Each motor boom of a drone hangs under the wing's rear spar on two M6 screws. The spar is an aluminium box tube, 30 mm wide and 20 mm high with 1.5 mm walls. The screws pass upright through the middle of its width, 38 and 92 mm from its open end, with their heads on its roof. Each is tightened to about 6 kN and may be pulled down by a further 1 kN in flight. Design the filling that keeps the tube from being crushed here and brings the pull into its upright walls. There are four places on an aircraft, 160 a year.

A plain tube round the screw would stop the crushing, but it would leave the pull on the thin roof. A solid block that touches all four walls does both jobs.

The tube is 27 × 17 mm inside. The block is 26.8 × 16.9 mm, so it slides in from the open end with a thin film of epoxy round it, and its corners are rounded by 1 mm. Along the tube it is 12 mm thick. Between the rounded corners its two sides then offer 2 × 12 × 14.9 = 358 mm² of bond to the upright walls, and 1 kN shears that with 2.8 MPa. The clamping force of 6 kN presses the section round the hole, 287 mm², with 21 MPa.

It is laser-cut from 12 mm 6061 plate, with the outline in the sheet's plane. In plate this thick a laser's edge can slope and stray by a few tenths of a millimetre, and the block has only 0.1 mm to spare in the tube's height. So it is cut 0.5 mm oversize all round, and its edges are then milled to 0.2 mm less than the tube's measured inside width and 0.1 mm less than its height. The 6.6 mm hole runs through these edges, so it is drilled afterwards in a jig.

The part in CadQuery (millimetres):

```python
"""Hanger block. Z runs along the tube from one face of the block, and Y runs up along the screw."""

import cadquery as cq

BOND = 0.1
REAR_SPAR = (30, 20, 1.5)
HANGER_BLOCK_T = 12

CLEAR = {3: 3.4, 4: 4.5, 5: 5.5, 6: 6.6, 8: 9}
HANGER_BLOCK = (REAR_SPAR[0] - 2 * (REAR_SPAR[2] + BOND), REAR_SPAR[1] - 2 * REAR_SPAR[2] - BOND)


def hanger_block_blank():
    return (
        cq.Workplane("XY")
        .rect(*HANGER_BLOCK)
        .extrude(HANGER_BLOCK_T)
        .edges("|Z")
        .fillet(1)
    )


blank = hanger_block_blank()

result = (
    blank.faces(">Y")
    .workplane(centerOption="CenterOfBoundBox")
    .hole(CLEAR[6])
)
```
